This piece holds a prosthetic hand on its forearm, without play. Datum: wrist face z = 0, z up into the hand, origin on the spigot's axis, +x to the thumb side, -y to the palm (mm).

- Forearm spigot: hollow, 24 diameter, 9 long, with a flat at y = 9.2 and R3.5 corners beside it. It is pushed in without turning. Wires come up its middle.
- The spigot's side is notched for a 4 mm round bar parallel to y, through x = 13.3, z = 5.2. A tool reaches that line from the back through a 7.4 hole.
- The hand offers four M3 threads, opening downward at z = 10.2, at x, y = (-14.6, -11.3), (18.8, -8.6), (-5.5, 13.5) and (5.5, 13.5).
- Room: from z = 0 to 6, a 58 x 39 oval cut off at x = -23 and 23; from there to z = 9.2, a 52.6 x 33.6 oval cut off at x = -20.8 and 20.8. The hand's printed nylon band is shaped to fill what the part leaves free, up to the threads at z = 10.2, so the screws clamp the part against it.
- Load: a 64 N bag 150 mm from the wrist, about 10 N m of rocking.
- Dry use; 100 a year.

A plain socket would rattle, so I clamp the spigot in a slit ring. Rocking at 10 N m and a tapped clamp call for metal: 6061-T6, milled and anodised.

The ring is 28.6 mm across, which leaves 2.3 mm of wall, and 2.1 mm behind the flat. A 2.5 mm slit on the thumb side runs through ring and flange, so the ring can close. An M4 bolt crosses it on the line of the notch. Its near side lies 11.3 mm from the axis, 0.7 mm inside the spigot's surface, so the hand can't pull off even if the clamp loosens.

The bolt's hole breaks into the seat up to about 4.4 mm either side of centre. The thread therefore starts at y = -6, in full metal. The ring uses the spigot's whole 9 mm, and a 0.5 mm chamfer leads it in. A 3 mm flange takes the four M3 screws, countersunk to leave the wrist face clear.

The model, in CadQuery:

```python
"""Wrist adapter."""

import math
import cadquery as cq

SPIGOT_D, SPIGOT_FLAT, SPIGOT_CORNER, SPIGOT_LEAD = 24, 9.2, 3.5, 0.5
ADAPTER_T, ADAPTER_BOSS, ADAPTER_LOBE, ADAPTER_WALL = 3, (28.6, 9), 3.9, 2.1  # the wall behind the flat
ADAPTER_SCREWS = [(-14.6, -11.3), (18.8, -8.6), (-5.5, 13.5), (5.5, 13.5)]
CLAMP_LUG, CLAMP_SLIT = (17, -11, 9.5), (0.5, 3)        # x of the lug's side, y of its front and of its back; y of the slit's faces
CLAMP_AT = (13.3, 5.2)
CLAMP_D = 4
CLAMP_HOLE, CLAMP_WAY, CLAMP_THREAD = 4.3, 7.4, -6      # for its shank and for its head; y where the thread starts, clear of the seat
FAR = 60


def outline(*corners):
    """A sketch through corners (u, v); a third number rounds that corner."""
    points = [c[:2] for c in corners]
    sketch = cq.Sketch().polygon(points + points[:1])
    for u, v, radius in (c for c in corners if len(c) > 2):
        sketch = sketch.reset().vertices(cq.NearestToPointSelector((u, v, 0))).fillet(radius)
    return sketch.reset()


def flatted(radius, flat):
    """A disc cut off flat at the back."""
    return cq.Sketch().circle(radius).push([(0, flat + FAR / 2)]).rect(2 * FAR, FAR, mode="s").reset()


def upright(sketch, height):
    """Extrudes a plan (x, y) from z = 0."""
    return cq.Workplane("XY").placeSketch(sketch).extrude(height)


def clamp_bore(d, y0, y1):
    """A cylinder on the axis of the clamp's bolt, from y0 to y1."""
    return cq.Workplane("XZ", origin=(0, y0, 0)).center(*CLAMP_AT).circle(d / 2).extrude(y0 - y1)


def countersink_d(d):
    """The mouth that sinks the head of an ISO 10642 screw just below the face."""
    return round(2.24 * d + 0.2, 1)


def polar(radius, degrees):
    return radius * math.cos(math.radians(degrees)), radius * math.sin(math.radians(degrees))


def adapter_plan():
    """Stepped in at the back, for the head of the bolt."""
    (left, front), (right, side), _, (x, back) = ADAPTER_SCREWS
    lobe, step = ADAPTER_LOBE, CLAMP_LUG[2]
    return outline(
        (left - lobe, front - lobe, lobe),
        (right - lobe, front - lobe, lobe),
        (right + lobe + 0.8, side - lobe / 2, lobe),
        (CLAMP_LUG[0] + 0.4, step, 1),
        (x + lobe, step, 3.6),
        (x + lobe, back + lobe, lobe),
        (1 - x - lobe, back + lobe, lobe),
        (left - lobe, 0, lobe),
    )


def adapter_boss():
    """Round, flat behind the spigot's flat, and drawn out into the clamp's lug."""
    radius, (side, front, back), flat = ADAPTER_BOSS[0] / 2, CLAMP_LUG, SPIGOT_FLAT + ADAPTER_WALL
    lug = outline(
        (0, 0),
        polar(radius, -80),
        (side, front, 2),
        (side, back, 1),
        (CLAMP_AT[0] - 1.8, back, 5.3),
        (CLAMP_AT[0] - 4.4, flat),
        (0, flat),
    )
    return upright(flatted(radius, flat), ADAPTER_BOSS[1]).union(upright(lug, ADAPTER_BOSS[1]))


def spigot_seat():
    return flatted(SPIGOT_D / 2, SPIGOT_FLAT).vertices(">Y").fillet(SPIGOT_CORNER).reset()


part = (
    upright(adapter_plan(), ADAPTER_T)
    .union(adapter_boss())
    .cut(upright(spigot_seat(), ADAPTER_BOSS[1]))
)
seat_edges = part.faces("<Z").val().innerWires()[0].Edges()
part = part.newObject(seat_edges).chamfer(SPIGOT_LEAD)

slit = cq.Workplane("XY", origin=(0, CLAMP_SLIT[0], 0)).box(
    FAR, CLAMP_SLIT[1] - CLAMP_SLIT[0], ADAPTER_BOSS[1], centered=False
)
part = (
    part.cut(slit)
    .cut(clamp_bore(CLAMP_D, -FAR, CLAMP_THREAD))       # M4
    .cut(clamp_bore(CLAMP_HOLE, CLAMP_THREAD, FAR))
    .cut(clamp_bore(CLAMP_WAY, CLAMP_LUG[2], FAR))      # for the head of the adapter's bolt, from the back
)

# countersunk from below, where the workplane's y points to -y
result = (
    part.faces("<Z").workplane(origin=(0, 0, 0))
    .pushPoints([(x, -y) for x, y in ADAPTER_SCREWS])
    .cskHole(1.1 * 3, countersink_d(3), 90, depth=ADAPTER_T + 1)
)
```
